This part holds a lamp and a lens in a sensor tower, where they throw parallel light past a wafer's rim. Depths run down from a shoulder in the tower; x and y start at the beam's axis.

- Pocket: 38 mm bore, open below, 23.8 mm deep. Above the shoulder it is 35.2 mm wide, with a window 11 mm up.
- An M3 set screw comes in from +x at depth 10.
- Lens: 35 mm across, 13 mm high, rim 2.5 mm, flat face down. It needs 33 mm of clear light from a lamp 17 mm below that face.
- Lamp board: 31 mm disc, 1.6 mm thick, holes at x ±11, a 3.2 x 1.6 mm LED in the middle.
- Its wires leave on the LED's side at x = -10, toward -y. A cover tongue 4.4 mm wide follows them in.
- Sheets slide 0.7 mm below the pocket's mouth.
- Reflections blur the shadow.
- Yearly need: 300.

Lamp and lens must share one axis, so the holder is turned from 6061-T6, with outside, lens seat and lamp cone cut in one chucking. It is anodised and dyed black against reflections.

- **Fit:** 37.96 mm outside slides into the 38 mm pocket up to the shoulder.
- **Lens seat:** 35.1 mm wide and 3 mm deep, so it takes in the 2.5 mm rim. The dome then stands 10 mm above the shoulder, 1 mm short of the window.
- **Lamp cone:** the outermost ray leaves at atan(16.5 / 17) = 44°. The opening round the LED widens at 45°.
- **Lower recess:** 3.5 mm deep. Board and button heads take 1.6 + 1.65 = 3.25 mm, so nothing hangs toward the sliding sheets.
- **Wire slot:** 5 mm wide for the 4.4 mm tongue. It cuts 2.5 mm into the 5 mm wall, and the rest still blocks light.
- **Flat:** 0.5 mm deep under the set screw, so its burr cannot jam the holder in the bore.

CAD program (FreeCAD, mm):

```python
"""Lens holder. z = 0 is the lamp board's seat."""

import FreeCAD as App
import Part
from FreeCAD import Vector

UP = Vector(0, 0, 1)
FLAT = 0.5
LEAD_HOLE = (-10, 166)
HOLDER_D, HOLDER_Z, HOLDER_SCREW_Z = 38, (162.5, 186), 176
LENS_D = 35
LENS_Z = 183
LAMP_Z = 166
LAMP_PITCH = 22
LAMP_WALL, LAMP_HOLE, LEAD_SLOT_W, LEAD_SLOT_END = 5, 5, 5, (LEAD_HOLE[0], -7.5, 2.5)
APERTURE = 33
FLAT_L = 5


def turned(profile):
    """A profile of (diameter, z), revolved about z."""
    points = [Vector(0, d / 2, z) for d, z in profile]
    section = Part.Face(Part.makePolygon(points + points[:1]))
    return section.revolve(Vector(0, 0, 0), UP, 360)


def flat(d, z, length=6, deep=FLAT):
    """A flat for a set screw, on the +x side of a shaft."""
    return Part.makeBox(d / 2 + deep, d, length, Vector(d / 2 - deep, -d / 2, z - length / 2))


(low, top), lens, outside, bore = (z - LAMP_Z for z in HOLDER_Z), LENS_Z - LAMP_Z, HOLDER_D - 0.04, LENS_D + 0.1
holder = turned([(APERTURE, low), (outside, low), (outside, top - 0.4), (outside - 0.8, top), (bore, top), (bore, lens),
                 (APERTURE, lens), (APERTURE, LAMP_WALL), (LAMP_HOLE + 2 * LAMP_WALL - 1, LAMP_WALL), (LAMP_HOLE, 0.5), (LAMP_HOLE, 0), (APERTURE, 0)])

for x in (-LAMP_PITCH / 2, LAMP_PITCH / 2):
    holder = holder.cut(Part.makeCylinder(3 / 2, LAMP_WALL, Vector(x, 0, 0)))

x, y, z = LEAD_SLOT_END
r = LEAD_SLOT_W / 2
a, b = Vector(x - r, -HOLDER_D, low), Vector(x - r, y, low)
c, d = Vector(x + r, y, low), Vector(x + r, -HOLDER_D, low)
outline = Part.Wire([
    Part.makeLine(a, b),
    Part.Arc(b, Vector(x, y + r, low), c).toShape(),
    Part.makeLine(c, d),
    Part.makeLine(d, a),
])
holder = holder.cut(Part.Face(outline).extrude(Vector(0, 0, z - low)))

holder = holder.cut(flat(HOLDER_D, HOLDER_SCREW_Z - LAMP_Z, FLAT_L))

result = holder.removeSplitter()
Part.show(result)
```
